All electrics of a pool robot sit in one dry housing; design its main body. Datum: robot's middle at floor level; z up, mm.

- Gearmotors, two: 36 x 96.5 along x, at y 0.8, z 56, faces at x ±125. Their 43 flanges have six 4 mm notches. Seal caps clamp them at x ±129, with 45 x 2 O-rings and 3.5 screws at y ±25, z ±21 from the axis, under ears at x ±138.
- Pump motor: 63 x 84, upright, flange z 165, screws ±27.5; 8 shaft, seal 22 x 7.
- Propeller: 71 diameter, hub from z 183, blades from z 191.8. Fingers must be kept off it. Its duct, 73 bore, foot at z 188, needs centring and support.
- Board: 80 x 66 at x -81, z 88.8, holes ±35.5, ±28.5.
- Cable socket: M20, x 58, on top.
- Cover: z 24.5, with a 3 mm gasket cord.
- Chassis feet: x ±141, y ±40, z 24.5.
- Baskets: beyond y ±50.

Soak test 0.48 bar; motors may reach 80 °C. Yearly: 20,000.

The box is an upside-down T: a low body for the gearmotors and a tower for the pump motor. Its one large opening is below, so the cover's gasket is the one long joint.

Warm motors hang from it, so I use PP with 30 % glass, which holds screws when warm and stands chlorine. Walls are 3.2 mm. The widest plain panel, about 75 mm, sees 0.048 × 75² / (2 × 3.2²) = 13 MPa in the soak test. The long low walls get outside ribs every 48 mm.

Gearmotors enter from the ends. Six wedges in each recess fit the flange's notches, and as the cap presses the flange home they take up the play that reversing would hammer. A fork inside steadies each motor's tail.

On the tower, 32 bars ring the pump's inlet. They keep fingers out, their tips centre the duct, and a 2 mm shoulder on each carries it. The gaps are at most 4.8 mm, so a small child's finger, 5.6 mm thick, stays out even with the robot's lid and basket off, and both come off by hand. With 24 bars the gaps would be nearly 7 mm and let it pass. 30 would leave 5.2 mm, but only 0.9 mm of mould steel between some bars and the pump screws' bosses; of 32, one runs into each boss. They leave the inlet about a tenth less open than 24 would.

CAD program (CadQuery, mm):

```python
"""Motor box."""

import math
import cadquery as cq

DRAFT, LEAN = 1.0, 0.6  # usual draft; least draft, on deep walls and in bores
PILOT = {2.9: 2.3, 3.5: 2.8, 4.2: 3.3}  # cored holes for tapping screws
CLEAR = {2.9: 3.2, 3: 3.4, 3.5: 3.9, 4: 4.5, 4.2: 4.6}
ROLLER_Y, ROLLER_Z = 160, 50
MOTOR_Z = 56
DUCT_D = 73
DUCT_Z = 188
GUARD_BARS, GUARD_T, GUARD_W, GUARD_PLAY, GUARD_LAP = 32, 2.2, 3.2, 0.2, 2.5  # the bars round the pump's inlet, at most 4.8 apart: no child's finger of 5.6 passes
GUARD_SEAT = 2  # a shoulder on each bar, on which the duct stands
XL = (5.08, 0.776, 0.254, 1.27, 0.693, 1.285)
DRIVE_TEETH = 90
DRIVE_SMALL = 18
DRIVE_LARGE = 36
BOX_X, BOX_Y, BOX_Z, BOX_WALL, BOX_R = 124.8, 37.5, 24.5, 3.2, 6  # inside, at the flange
SHOULDER_Z, TOWER_X, TOWER_Z = 96.8, 37, 168  # inside
FLANGE_X, FLANGE_Y, FLANGE_T = 132, 49.5, 4
BOX_SCREWS = [(x, y) for x in (-120, -72, -24, 24, 72, 120) for y in (-45.3, 45.3)]
BOX_FEET = [(x, y) for x in (-141, 141) for y in (-40, 40)]
MOTOR_FACE_X, CAP_FACE_X, CAP_SCREW, CAP_BOSS_H, CAP_R = 125, 129, (25, 21), 9, 27
MOUNT_D = 43
MOUNT_T = 2.5
MOUNT_KEYS = 6
MOUNT_KEY_W = 4
MOUNT_SQUEEZE = 0.04
CRADLE_X, CRADLE_T, CRADLE_Y = 38.75, 2.9, 22  # the fork over a gearmotor's tail
GEAR_D = 36
SEAL_D = 22
PUMP_Z = 165
PUMP_EAR = 27.5
BOARD_X = -81
BOARD_Z = 88.8
BOARD_L = 80
BOARD_W = 66
BOARD_EDGE = 4.5
WET_X = 58
WET_D = 20
SIDES = (-1, 1)
BOARD_HOLES = [(BOARD_X + u * (BOARD_L / 2 - BOARD_EDGE), v * (BOARD_W / 2 - BOARD_EDGE)) for u in SIDES for v in SIDES]
CAP_SCREWS = [(u * CAP_SCREW[0], v * CAP_SCREW[1]) for u in SIDES for v in SIDES]
PUMP_SCREWS = [(u * PUMP_EAR, v * PUMP_EAR) for u in SIDES for v in SIDES]


def slope(angle):
    return math.tan(math.radians(angle))


def pitch_r(belt, teeth):
    return belt[0] * teeth / (2 * math.pi)


def centres(belt, teeth, n1, n2):
    """The distance between two pulleys that an endless belt of so many teeth spans."""
    r1, r2, c = pitch_r(belt, n1), pitch_r(belt, n2), belt[0] * teeth / 2
    for _ in range(20):
        a = math.asin((r1 - r2) / c)
        c = (belt[0] * teeth - r1 * (math.pi + 2 * a) - r2 * (math.pi - 2 * a)) / (2 * math.cos(a))
    return c


DRIVE_SPAN = centres(XL, DRIVE_TEETH, DRIVE_LARGE, DRIVE_SMALL)
MOTOR_Y = ROLLER_Y - math.sqrt(DRIVE_SPAN**2 - (MOTOR_Z - ROLLER_Z) ** 2)


def level(z, down=False):
    """A sketch plane at that height."""
    return cq.Plane(origin=(0, 0, z), xDir=(1, 0, 0), normal=(0, 0, -1 if down else 1))


def across(x, inward=False):
    """A sketch plane (y, z) at that x, centred on the gearmotor's axis."""
    return cq.Plane(origin=(x, MOTOR_Y, MOTOR_Z), xDir=(0, 1, 0), normal=(-1 if inward else 1, 0, 0))


def plate(half_x, half_y, r, height, draft):
    """A rounded block that stands on the flange's plane and narrows by the draft."""
    sketch = cq.Sketch().rect(2 * half_x, 2 * half_y).vertices().fillet(r)
    return cq.Workplane(level(BOX_Z)).placeSketch(sketch).extrude(height, taper=draft)


def posts(plane, points, d, length, draft=0.0):
    """Round bosses or holes, d across at their start, that narrow by the draft."""
    if draft:
        post = cq.Solid.makeCone(d / 2, d / 2 - length * slope(draft), length)
    else:
        post = cq.Solid.makeCylinder(d / 2, length)
    return cq.Workplane(plane).pushPoints(points).eachpoint(lambda loc: post.moved(loc), True)


def pilots(plane, points, d, depth):
    """Cored holes for tapping screws."""
    return posts(plane, points, PILOT[d] + 0.1, depth, 0.55)


def box_body(out):
    """The room inside the motor box, grown by so much."""
    half = [(140, BOX_Z), (140, SHOULDER_Z + out), (TOWER_X + out, SHOULDER_Z + out), (TOWER_X + out - 1, TOWER_Z + 10)]
    tower = (
        cq.Workplane("XZ", origin=(0, 60, 0))
        .polyline(half + [(-x, z) for x, z in half[::-1]])
        .close()
        .extrude(120)
        .edges("|Y")
        .filter(lambda e: abs(abs(e.Center().x) - (TOWER_X + out)) < 0.1)
        .fillet(7 - out)
    )
    return plate(BOX_X + out, BOX_Y + out, BOX_R + out, TOWER_Z + out - BOX_Z, LEAN).intersect(tower)


def cradle():
    """A fork that hangs from the shoulder over a gearmotor's tail; a rib of the cover closes it from below."""
    r, top, low = GEAR_D / 2, SHOULDER_Z + 7, MOTOR_Z - 6
    fork = (
        cq.Workplane(cq.Plane(origin=(CRADLE_X, MOTOR_Y, top), xDir=(1, 0, 0), normal=(0, 0, -1)))
        .rect(CRADLE_T, 2 * CRADLE_Y)
        .extrude(top - low, taper=0.55)
    )
    bore = cq.Workplane(across(CRADLE_X - 5)).circle(r).extrude(10)
    mouth = (
        cq.Workplane(across(CRADLE_X - 5))
        .polyline([(r + 0.3, low - MOTOR_Z), (r, 0), (-r, 0), (-r - 0.3, low - MOTOR_Z)])
        .close()
        .extrude(10)
    )
    return fork.cut(bore).cut(mouth)


def guard_bars():
    """They keep fingers from the impeller. Their tips centre the duct on it, and their shoulders carry the duct."""
    foot, tip = TOWER_Z + 1, DUCT_Z + GUARD_LAP
    r = DUCT_D / 2 - GUARD_PLAY + (DUCT_Z - foot) * slope(LEAN)
    shoulder = (
        cq.Workplane(level(foot))
        .center((GUARD_SEAT - GUARD_W) / 2, 0)
        .rect(GUARD_W + GUARD_SEAT, GUARD_T)
        .extrude(DUCT_Z - foot, taper=LEAN)
    )
    corner = (
        cq.Workplane("XZ", origin=(0, 3, 0))
        .polyline([(-1.3, tip), (0, tip), (0, tip - 1.6)])
        .close()
        .extrude(6)
    )
    bar = (
        cq.Workplane(level(foot))
        .center(-GUARD_W / 2, 0)
        .rect(GUARD_W, GUARD_T)
        .extrude(tip - foot, taper=LEAN)
        .union(shoulder)
        .cut(corner)
        .val()
    )
    return cq.Workplane("XY").polarArray(r, 0, 360, GUARD_BARS).eachpoint(lambda loc: bar.moved(loc), True)


def box_end_holes():
    """The way in for the gearmotor, the recess that keys its flange, and the holes for the cap's screws."""
    floor = MOUNT_T - MOUNT_SQUEEZE
    # Wedges on the floor of the recess. The cap presses the flange's notches onto them, so the torque meets no play.
    keys = (
        cq.Workplane(across(CAP_FACE_X - MOUNT_T))
        .polarArray(MOUNT_D / 2 - 0.35, 90, 360, MOUNT_KEYS)
        .rect(3.7, MOUNT_KEY_W)
        .extrude(MOUNT_T, taper=6)
    )
    way_in = cq.Workplane(across(MOTOR_FACE_X - 1)).circle((GEAR_D + 0.5) / 2).extrude(CAP_FACE_X - floor - MOTOR_FACE_X + 1)
    return (
        cq.Workplane(across(CAP_FACE_X - floor))
        .circle((MOUNT_D + 0.4) / 2)
        .extrude(floor)
        .cut(keys)
        .union(way_in)
        .union(pilots(across(CAP_FACE_X + CAP_BOSS_H, inward=True), CAP_SCREWS, 3.5, 10.7))
    )


def make_motor_box():
    top = BOX_Z + FLANGE_T

    # Shell and flange, with an ear for each foot
    ear = plate(12, 6, 5.5, FLANGE_T, DRAFT).val()
    ears = (
        cq.Workplane("XY")
        .pushPoints([(x - math.copysign(6, x), y) for x, y in BOX_FEET])
        .eachpoint(lambda loc: ear.moved(loc), True)
    )
    box = box_body(BOX_WALL).union(plate(FLANGE_X, FLANGE_Y, 8, FLANGE_T, DRAFT)).union(ears)

    # Bosses for the cover's screws, each with a web to the wall
    screw_y = BOX_SCREWS[-1][1]
    webs = (
        cq.Workplane(level(top))
        .pushPoints([(x, math.copysign((BOX_Y + 1 + screw_y) / 2, y)) for x, y in BOX_SCREWS])
        .rect(2.2, screw_y - BOX_Y - 1)
        .extrude(7, taper=DRAFT)
    )
    box = box.union(posts(level(top), BOX_SCREWS, 7.6, 7.5, DRAFT)).union(webs)

    # Ribs on the long walls
    rib_w = BOX_WALL + 3.5
    ribs = (
        cq.Workplane(level(top))
        .pushPoints([(x, side * (BOX_Y + rib_w / 2)) for x in (-96, -48, 0, 48, 96) for side in SIDES])
        .rect(2.4, rib_w)
        .extrude(SHOULDER_Z - top, taper=LEAN)
    )
    box = box.union(ribs)

    # Faces and bosses for the end caps
    face = (
        cq.Workplane("XY", origin=(CAP_FACE_X - 2, MOTOR_Y, top - 2))
        .box(2, 2 * (CAP_R + 3), MOTOR_Z + CAP_R + 1 - (top - 2), centered=(False, True, False))
        .edges("|X")
        .fillet(1.5)
        .union(posts(across(MOTOR_FACE_X), CAP_SCREWS, 8.4, CAP_FACE_X + CAP_BOSS_H - MOTOR_FACE_X, DRAFT))
    )
    box = box.union(face).union(face.mirror("YZ"))

    # On the tower: seal housing, screw bosses and guard
    box = (
        box.union(posts(level(TOWER_Z), [(0, 0)], SEAL_D + 7, 12, DRAFT))
        .union(posts(level(TOWER_Z), PUMP_SCREWS, 8.4, 10, DRAFT))
        .union(guard_bars())
        .cut(box_body(0))
    )

    # Inside: cradles for the gearmotors, bosses for the pump motor and the board
    fork = cradle()
    box = (
        box.union(fork)
        .union(fork.mirror("YZ"))
        .union(posts(level(TOWER_Z + 1, down=True), PUMP_SCREWS, 8.4, TOWER_Z + 1 - PUMP_Z, DRAFT))
        .union(posts(level(SHOULDER_Z + 1, down=True), BOARD_HOLES, 6.6, SHOULDER_Z + 1 - BOARD_Z, DRAFT))
    )

    # For the screws of pump motor, board and cover, and for the pump motor's spigot
    box = (
        box.cut(pilots(level(PUMP_Z), PUMP_SCREWS, 3.5, 10.8))
        .cut(pilots(level(BOARD_Z), BOARD_HOLES, 2.9, 8.8))
        .cut(pilots(level(BOX_Z), BOX_SCREWS, 3.5, 9.8))
        .cut(posts(level(TOWER_Z), [(0, 0)], 20.2, 2.5))
    )

    # Seal seat, wet passage and feet
    seat = (
        cq.Workplane("XZ")
        .polyline([
            (0, TOWER_Z + 12),
            (SEAL_D / 2 + 0.5, TOWER_Z + 12),
            (SEAL_D / 2, TOWER_Z + 11.3),
            (SEAL_D / 2 - 0.07, TOWER_Z + 4.5),
            (6, TOWER_Z + 4.5),
            (6, TOWER_Z + 2.5),
            (0, TOWER_Z + 2.5),
        ])
        .close()
        .revolve(360, (0, 0, 0), (0, 1, 0))
    )
    box = (
        box.cut(seat)
        .cut(posts(level(SHOULDER_Z), [(WET_X, 0)], WET_D + 0.2, BOX_WALL))
        .cut(posts(level(BOX_Z), BOX_FEET, CLEAR[4.2], FLANGE_T))
    )

    end_holes = box_end_holes()
    return box.cut(end_holes).cut(end_holes.mirror("YZ"))


result = make_motor_box()
```
